This piece closes one end of a floor robot's brush tunnel and holds the gears that drive the brush roller. Datum: roller axis at the tunnel's end; x rearward, y up, z away from the tunnel.
- Tunnel end: x = ±24, y = -8.8 to 27.2, round at the front top. Pilot holes for 2.2 mm screws at (-27, 0.7) and (18, 29.7).
- Roller gear: journal in a bronze bush, 12 x 15 x 4, z = 0 to 4.
- Two gears on 2 x 16 mm pins that start at z = 1: (-16, 21.2), radius 12.4, from z = 3.2; and (-1.4, 17.3), radius 11.8, from z = 9.5.
- Motor on the tunnel's side: axis (-25, 33.1), 10 mm spigot, M2.5 threads at (-31.4, 28.3) and (-18.6, 38).
- A flat cover closes it at z = 14.2, with screws at (11.7, 5.2), (-18, 2.5) and (-4, 36.8).
- Nothing below y = -10.8. Up to z = 3 a clip-on brush guard passes under the part: its top is at y = -8.8, and at y = -9.7 in a pocket across x = ±7.
- 0.12 N m at the roller in a jam; 1,200 rpm; dust and hair.
- 60,000 a year.

One moulding can hold motor, gear pins and roller bush, so their distances come from a single tool and need no setting. PA6-GF30 keeps them stiff when a jam puts 0.12 N m / 6 mm = 20 N on the roller gear's teeth.

The base is a 2.5 mm plate in the shape of the tunnel's end, so it also shuts the tunnel. It spreads forward and up to carry the motor and to reach both tunnel screws. On it stands a cup with 2.2 mm walls, drawn tight round the gears, with three bosses for the cover's screws. Under the roller gear the cup reaches down to y = -9.7, where it just touches the guard, as the plate's lower edge does at y = -8.8. That is too tight: 2.2 mm screws in 2.5 mm holes let the part sit 0.15 mm low, and it then holds the guard off its seat. The plate's edge must rise to y = -8.5, and the cup needs a flat at y = -9.4 along its whole depth. Both then clear the guard by 0.3 mm, and 1.9 mm of wall is left under the bush.

The bush sits in a 4 mm deep ring with six crush ribs, which are 0.12 mm tight and hold it without a precise bore. Each pin stands in a boss that ends 0.2 mm under its gear, so the two bosses differ in height. The motor's spigot centres it in a 10.1 mm hole, and two screws pass through the plate into it. Corners at the cup's floor are rounded.

The part in build123d (millimetres):

```python
"""Roller gearcase."""

import math
from build123d import *

WALL = 2.5
DRAFT, SLIM = 1, 0.6  # degrees on walls, and on ribs, bosses and cores
SMALL_BOSS_R, SMALL_PILOT, SMALL_CLEAR = 2.6, 1.75, 2.5  # for 2.2 tapping screws
BELLY = 11.5
CASE_DEPTH = 14.2
CASE_WALL = 2.2
CASE_CORNER = 0.75
PINION_TEETH = 12
STAGES = (0.5, 48), (0.6, 50), (0.8, 42)  # module and teeth of the gears in the robot's wheel drive; this train shares the first gear and the second's module
PLANE_A = 3.2
PLANE_B = 9.5
PIN_D = 2
PIN_Z = 1
MOTOR_BOSS = 10
MOTOR_SCREWS = 8
ROLLER_Y = 2
ROLLER_Z = 20.3
TUNNEL_R = 21.5
TUNNEL_ROOF = 45
TUNNEL_LUGS = ((-25, 21), (20, 50))
ROLLER_TRAIN_ANGLE, ROLLER_TRAIN, IDLER_TEETH, ROLLER_TEETH = 127, 26.5, 38, 20  # 6.7 to 1
JOURNAL_BUSH_D = 15
JOURNAL_L = 4


def polar(r, degrees, centre=(0, 0)):
    return centre[0] + r * math.cos(math.radians(degrees)), centre[1] + r * math.sin(math.radians(degrees))


def bearing(a, b):
    return math.degrees(math.atan2(b[1] - a[1], b[0] - a[0]))


def lean(height, draft=DRAFT):
    return abs(height) * math.tan(math.radians(draft))


def mesh_distance(module, a, b):
    return module * (a + b) / 2


FIRST_SPAN = mesh_distance(STAGES[0][0], PINION_TEETH, STAGES[0][1])
ROLLER_FIRST_AT = polar(ROLLER_TRAIN, ROLLER_TRAIN_ANGLE)
ROLLER_MOTOR_AT = polar(FIRST_SPAN, ROLLER_TRAIN_ANGLE, ROLLER_FIRST_AT)
ROLLER_MOTOR_SCREWS = [polar(MOTOR_SCREWS, ROLLER_TRAIN_ANGLE + a, ROLLER_MOTOR_AT) for a in (-90, 90)]
IDLER_OUT, IDLER_IN = mesh_distance(STAGES[1][0], IDLER_TEETH, ROLLER_TEETH), mesh_distance(STAGES[1][0], IDLER_TEETH, PINION_TEETH)
IDLER_AT = polar(IDLER_OUT, ROLLER_TRAIN_ANGLE - math.degrees(math.acos((IDLER_OUT**2 + ROLLER_TRAIN**2 - IDLER_IN**2) / (2 * IDLER_OUT * ROLLER_TRAIN))))
ROLLER_CASE = [((0, 0), 9.6), (IDLER_AT, 15), (ROLLER_MOTOR_SCREWS[0], 5.6), (ROLLER_MOTOR_AT, 8), (ROLLER_MOTOR_SCREWS[1], 5.6), (ROLLER_FIRST_AT, 15.5)]
ROLLER_CASE_SCREWS = [(11.7, 5.2), (-18, 2.5), (-4, 36.8)]
HERE = ((0, 0),)
CUT = Mode.SUBTRACT


def figure(*points):
    """A polygon; a third number at a corner is its radius."""
    with BuildSketch() as outline:
        Polygon(*[corner[:2] for corner in points], align=None)
        for x, y, r in [corner for corner in points if len(corner) == 3]:
            fillet(outline.vertices().sort_by_distance((x, y, 0))[0], r)
    return outline.sketch


def wrapped(circles, grow=0):
    """The outline of a band drawn tight round circles (centre, radius)."""
    circles = [(c, r + grow) for c, r in circles]
    ways = [k / 2 for k in range(720)]
    outer = [max(range(len(circles)), key=lambda i: sum(u * v for u, v in zip(circles[i][0], polar(1, way))) + circles[i][1]) for way in ways]
    ring = [circles[i] for k, i in enumerate(outer) if i != outer[k - 1]]
    normals = [bearing(a, b) - math.degrees(math.acos((ra - rb) / math.dist(a, b))) for (a, ra), (b, rb) in zip(ring, ring[1:] + ring[:1])]
    with BuildSketch() as outline:
        with BuildLine():
            for k, (centre, r) in enumerate(ring):
                start, end = normals[k - 1], normals[k]
                following, following_r = ring[(k + 1) % len(ring)]
                ThreePointArc(polar(r, start, centre), polar(r, start + (end - start) % 360 / 2, centre), polar(r, end, centre))
                Line(polar(r, end, centre), polar(following_r, end, following))
        make_face()
    return outline.sketch


def raised(outline, root, tip, spots=HERE, draft=DRAFT, mode=Mode.ADD, tip_r=0):
    """An outline at height root, extruded to tip and narrowing by the draft on its way; tip_r rounds the edges at its tip."""
    way = Vector(0, 0, tip - root)
    bodies = [Solid.extrude(Pos(0, 0, root) * face, way) for face in outline.faces()]
    if draft:
        neutral = Plane((0, 0, root), z_dir=way)
        bodies = [body.draft([face for face in body.faces() if abs(face.normal_at().Z) < 0.5], neutral, draft) for body in bodies]
    if tip_r:
        bodies = [body.fillet(tip_r, body.faces().sort_by(Axis((0, 0, 0), way))[-1].edges()) for body in bodies]
    with Locations(*spots):
        add(bodies, mode=mode)


def plate(outline, low, high, spots=HERE, mode=Mode.ADD):
    raised(outline, low, high, spots, 0, mode)


def turned(profile, spots=HERE, mode=Mode.ADD, arc=360):
    """A profile of (radius, height) revolved at each spot; less than a full turn is centred on -y."""
    half = (Plane.XZ if arc == 360 else Plane.XZ.rotated((0, 0, -90 - arc / 2))) * figure(*profile)
    body = revolve(half.faces(), Axis.Z, arc, mode=Mode.PRIVATE)
    with Locations(*spots):
        add(body, mode=mode)


def post(r, root, tip, spots=HERE, draft=SLIM, mode=Mode.ADD):
    """A round boss or cored hole of radius r at its tip."""
    turned([(0, root), (r + lean(tip - root, draft), root), (r, tip), (0, tip)], spots, mode)


def rod(r, low, high, spots=HERE, mode=Mode.ADD):
    post(r, low, high, spots, 0, mode)


def bore(d, mouth, floor, spots=HERE, lead=0.3):
    """A plain hole with a lead-in at its mouth."""
    turned([(0, mouth), (d / 2 + lead, mouth), (d / 2, mouth + math.copysign(lead, floor - mouth)), (d / 2, floor), (0, floor)], spots, CUT)


def ribbed_bore(d, mouth, floor):
    """A seat for a bush of diameter d, with six crush ribs that are 0.12 tight on it."""
    way = math.copysign(1, floor - mouth)
    bore(d + 0.04, mouth, floor)
    turned([(0, mouth + 0.4 * way), (0.2, mouth + 0.4 * way), (0.4, mouth + way), (0.4, floor), (0, floor)], [polar(d / 2 + 0.34, 60 * k) for k in range(6)])


def pilot(d, mouth, floor, spots=HERE):
    """A drafted hole for a tapping screw, d across half way down."""
    taper = lean((floor - mouth) / 2, SLIM)
    turned([(0, mouth), (d / 2 + 0.35, mouth), (d / 2 + taper, mouth + math.copysign(0.3, floor - mouth)), (d / 2 - taper, floor), (0, floor)], spots, CUT)


def gearcase(circles, screws, motor, motor_screws, pins):
    """The open half of a gearcase: a cup with screw bosses, a motor seat and holes for the gear pins."""
    raised(wrapped(circles, 0.1), 0, CASE_DEPTH, draft=SLIM)
    post(SMALL_BOSS_R, 0, CASE_DEPTH, screws)
    raised(wrapped(circles, -CASE_WALL), CASE_DEPTH, WALL, draft=SLIM, mode=CUT, tip_r=CASE_CORNER)
    for spot, thrust in pins:
        post(2.2, WALL, thrust - 0.2, [spot])
        bore(PIN_D + 0.04, thrust - 0.2, PIN_Z, [spot], 0.2)
    pilot(SMALL_PILOT, CASE_DEPTH, CASE_DEPTH - 11.5, screws)
    bore(MOTOR_BOSS + 0.1, 0, WALL, [motor])
    rod(1.4, 0, WALL, motor_screws, CUT)


def tunnel_section(grow, low=BELLY):
    """The tunnel's end in the robot's own y (rearward) and z (up from the floor): round over the front, square behind."""
    r, roof, slope = TUNNEL_R + grow, TUNNEL_ROOF + grow, lean(TUNNEL_ROOF - BELLY, SLIM)
    with BuildSketch() as section:
        Polygon((ROLLER_Y - r - slope, low), (ROLLER_Y + r + slope, low), (ROLLER_Y + r, roof), (ROLLER_Y - r, roof), align=None)
        fillet(section.vertices().group_by(Axis.Y)[-1].sort_by(Axis.X)[0], r + 1.5)
    return section.sketch


lugs = [(y - ROLLER_Y, z - ROLLER_Z) for y, z in TUNNEL_LUGS]
with BuildPart() as case:
    plate(tunnel_section(WALL), 0, WALL, [(-ROLLER_Y, -ROLLER_Z)])
    plate(wrapped([(ROLLER_MOTOR_AT, 12), (ROLLER_FIRST_AT, 17), (lugs[1], 3), (lugs[0], 3), (ROLLER_CASE_SCREWS[2], 3.5)]), 0, WALL)
    gearcase(ROLLER_CASE, ROLLER_CASE_SCREWS, ROLLER_MOTOR_AT, ROLLER_MOTOR_SCREWS, [(ROLLER_FIRST_AT, PLANE_A), (IDLER_AT, PLANE_B)])
    rod(ROLLER_CASE[0][1] - 0.3, WALL, JOURNAL_L)
    ribbed_bore(JOURNAL_BUSH_D, 0, JOURNAL_L)
    rod(SMALL_CLEAR / 2, 0, WALL, lugs, CUT)

result = case.part
```
